Design the container for the lead shot that stores cold in the last stage of a helium refrigerator, 300 a year; it travels 25 mm up and down at 72 rpm, with about 80 K at its top and 20 K at its bottom. It runs in a 32 mm bore, of which the 30 mm above the floor are copper at 32.2 mm, and its lower end face, the datum, comes within 1 mm of that floor; the gas must pass its cold to this copper. From the datum up, a link that pulls it with at most 42 N meets its top at 122 mm and reaches 10 mm into it with an M24 × 1.5 thread, and below the link lie a 3 mm porous disc, a 2 mm felt pad, 86 mm of 0.3 mm shot and another 3 mm disc, the discs being 22.4 mm across.

The load is small, so heat decides the material. A phenolic wall passes about 0.3 W/m·K × 387 mm² × 60 K / 104 mm = 0.07 W from the warm end to the cold one. I turn it from laminated rod to 31.6 mm, which leaves 0.2 mm to the tube and 0.3 mm to the copper.

The bed's bore is 22.5 mm, the same as the core of the M24 × 1.5 thread. Discs, felt and shot therefore all go in from the top, and the link closes the bore. Round the thread 3.8 mm of wall remain.

The bottom is closed by 9 mm of laminate. Six 3 mm ports, 12 mm above the end, lead the gas sideways into a gutter 1 mm deep. From there it can only reach the cold space through the gap along the copper.

The lower disc rests on a ledge 1.5 mm wide. The 2 mm recess inside the ledge lets gas reach nearly the whole disc, not just the part above the 14 mm well.

CAD program (CadQuery, mm):

```python
"""Second displacer."""

import cadquery as cq

PITCH = {3: 0.5, 4: 0.7, 5: 0.8, 6: 1, 8: 1.25, 10: 1, 12: 1.75, 14: 1.5, 16: 1, 18: 1, 24: 1.5}
BORE_2 = 32
STATION_1_Z = 284
STATION_T = 12
STATION_2_Z = 126
FUNNEL_L = 6
FLOOR_1, FLOOR_2 = STATION_1_Z + STATION_T + FUNNEL_L, STATION_2_Z + STATION_T
THROW = 12.5
END_GAP = 1
PISTON_PLAY = 0.4
PISTON_FLOOR = 18
WELL_2 = 14
SIDE_PORT_2 = 3
SIDE_PORTS = 6
SIDE_PORT_Z = 12
GUTTER_W = 6
GUTTER_T = 1
WELL_Z = SIDE_PORT_Z - GUTTER_W / 2
PLENUM, LEDGE = 2, 1.5  # a recess under the lower porous disc spreads the gas over the whole bed
LINK_M = 24
LINK_THREAD = 10
LINK_L = 41
BED_2 = LINK_M - PITCH[LINK_M]
PISTON_1_Z, PISTON_2_Z = FLOOR_1 + END_GAP + THROW, FLOOR_2 + END_GAP + THROW
LINK_Z = PISTON_1_Z - END_GAP - LINK_L
PISTON_2_L = LINK_Z - PISTON_2_Z


def top(z):
    return cq.Workplane("XY", origin=(0, 0, z))


def cold_end(body, d, bed, well, port):
    """The end is closed: gas leaves the bed sideways into a gutter, and sweeps the narrow gap along the copper station."""
    plenum = top(PISTON_FLOOR).circle(bed / 2 - LEDGE).extrude(-PLENUM)
    sump = top(WELL_Z).circle(well / 2).extrude(PISTON_FLOOR - WELL_Z)
    gutter = top(WELL_Z).circle(d / 2).circle((d - PISTON_PLAY) / 2 - GUTTER_T).extrude(GUTTER_W)
    body = body.cut(plenum).cut(sump).cut(gutter)

    side_port = cq.Workplane("YZ", origin=(0, 0, SIDE_PORT_Z)).circle(port / 2).extrude(d / 2)
    for k in range(SIDE_PORTS):
        body = body.cut(side_port.rotate((0, 0, 0), (0, 0, 1), 360 * k / SIDE_PORTS))
    return body


part = (
    cq.Workplane("XY")
    .circle((BORE_2 - PISTON_PLAY) / 2)
    .extrude(PISTON_2_L)
    .cut(top(PISTON_FLOOR).circle(BED_2 / 2).extrude(PISTON_2_L - PISTON_FLOOR))
)
part = cold_end(part, BORE_2, BED_2, WELL_2, SIDE_PORT_2)
part = part.cut(top(PISTON_2_L).circle(LINK_M / 2).extrude(-(LINK_THREAD + 2)))

result = part
```
